A robot's wheel bearing, 32 mm outside, sits flush with the end face of its aluminium housing and must be kept from creeping out when the wheel is pushed sideways with about 90 N. The end face measures 58 × 42 mm with 14 mm corners, centred on the bearing, and has M4 threads 23 mm to each side of the axis; a 17 mm washer, 3 thick, turns with the axle against the bearing's inner ring. Two go into each robot, so 200 are needed a year, for dry indoor use.

Only the bearing's outer ring may be touched, since the inner ring and its washer turn. A flat plate with a 27 mm hole does this: it laps 2.5 mm over the outer ring all round and stays 5 mm clear of the washer.

I cut it by laser from 2 mm 5052 sheet and tumble it, which takes off the burr that could hold it away from the ring. Each screw takes 45 N. The plate is weakest across its middle, where the 27 mm hole leaves 15 mm of width. With the push spread round the ring and the screws taken as plain supports, the lever there is about 13.6 mm, which makes some 61 MPa. 5052-H32 yields at about 190 MPa, so a thicker plate gains nothing. The outline repeats the housing's end face, so no edge stands out, and 4.5 mm holes suit the M4 screws.

The model, in CadQuery:

```python
"""Retainer."""

import cadquery as cq

SIDES = (-1, 1)  # left and right, or front and rear
CLEAR = {3: 3.4, 4: 4.5, 5: 5.5, 6: 6.6}  # clearance holes, ISO 273
RETAINER_T, RETAINER_SCREWS, RETAINER_HOLE = 2, 23, 27
HUB_SIZE = (58, 42)
HUB_R = 14


result = (
    cq.Workplane("XY")
    .box(*HUB_SIZE, RETAINER_T, centered=(True, True, False))
    .edges("|Z")
    .fillet(HUB_R)
    .faces(">Z")
    .workplane(origin=(0, 0, RETAINER_T))
    .hole(RETAINER_HOLE)
    .pushPoints([(s * RETAINER_SCREWS, 0) for s in SIDES])
    .hole(CLEAR[4])
)
```
